Close the open end of a 10 mm air cylinder so that it can be opened again for service. Depths are from the housing's top face.

The mouth is 10.97 mm across after coating. At 4.85 mm it meets a cone, machined 11 mm wide at its top, whose wall slopes 30 degrees to the axis down to 10.5 mm. A circlip of 11 x 1 mm holds the piece from above: its underside bears at 2.1 mm, and its groove is 1.1 mm wide. There must be some slack below the piece while the circlip springs in. The seal is a 9 x 1 O-ring. The piston's 5 mm boss has to be stopped at a depth of 5 mm, with up to 53 N.

Air at 8 bar lifts the piece with 76 N. The room is dry and the air filtered. 1,000 a year.

With 76 N of air below and 53 N from the piston, strength hardly matters for a solid disc. Aluminium 6061-T6 is enough, turned with seat, rim and seal groove in one chucking so that they run true.

The length follows from the two depths: 5 - 2.1 = 2.9 mm, so the underside is the piston's stop when the disc bears on the circlip. The diameter of 10.92 mm leaves 0.05 mm of play in the coated mouth.

The lower edge is a cone of the same 30 degrees as the seat. It narrows to 10.65 mm and lands after the disc has been pushed down by a good 0.1 mm. That is the slack the circlip needs, and the cone keeps the disc from dropping further into the cylinder.

The seal groove is 9.45 mm across and 1.4 mm wide. It stretches the ring by 5% and squeezes it by about a fifth, which suits a joint that hardly moves.

The model, in FreeCAD:

```python
"""Plug, drawn upward from its underside at z = 0, which lies 5 mm below the housing's top face in use.

BASE_Z, HEAD_Z, TOP_Z, SEAT_Z and PLUG_Z are heights above the housing's lower end.
"""

from math import radians, tan

import FreeCAD as App
import Part
from FreeCAD import Vector

STUD_LENGTH = 9.5
STEM_LENGTH = 15
HEAD_HEIGHT = 18
ANODISE = 0.03  # the housing's hard coat narrows the mouth's diameter by this much
BASE_Z = STUD_LENGTH
HEAD_Z = BASE_Z + STEM_LENGTH
TOP_Z = HEAD_Z + HEAD_HEIGHT
EDGE_BREAK = 0.2
MOUTH_D = 11
CLIP_LAND = 1.1
SEAT_Z, RAMP_ANGLE = TOP_Z - 4.85, 30  # top of the cone that stops the plug on its way in, and the slope to the axis of that cone and the plug's edge
CLIP_THICKNESS = 1
PLUG_D, PLUG_LENGTH, PLUG_PLAY = MOUTH_D - ANODISE - 0.05, 2.9, 0.15
PLUG_Z = TOP_Z - CLIP_LAND - CLIP_THICKNESS - PLUG_LENGTH
PLUG_GROOVE_D, PLUG_GROOVE_WIDTH, PLUG_GROOVE_Z = 9.45, 1.4, 1.4
PLUG_TIP_D = MOUTH_D - 2 * (SEAT_Z + PLUG_PLAY - PLUG_Z) * tan(radians(RAMP_ANGLE))
PLUG_CONE = (PLUG_D - PLUG_TIP_D) / 2 / tan(radians(RAMP_ANGLE))


def radial(*points):
    """(diameter, z) points as the corners of a half section."""
    return [Vector(d / 2, 0, z) for d, z in points]


profile = radial(
    (0, 0), (PLUG_TIP_D, 0), (PLUG_D, PLUG_CONE),
    # Seal groove
    (PLUG_D, PLUG_GROOVE_Z - PLUG_GROOVE_WIDTH / 2),
    (PLUG_GROOVE_D, PLUG_GROOVE_Z - PLUG_GROOVE_WIDTH / 2),
    (PLUG_GROOVE_D, PLUG_GROOVE_Z + PLUG_GROOVE_WIDTH / 2),
    (PLUG_D, PLUG_GROOVE_Z + PLUG_GROOVE_WIDTH / 2),
    (PLUG_D, PLUG_LENGTH - EDGE_BREAK),
    (PLUG_D - 2 * EDGE_BREAK, PLUG_LENGTH), (0, PLUG_LENGTH))
plug = Part.Face(Part.makePolygon(profile + profile[:1])).revolve(Vector(0, 0, 0), Vector(0, 0, 1), 360)

result = plug
Part.show(result)
```
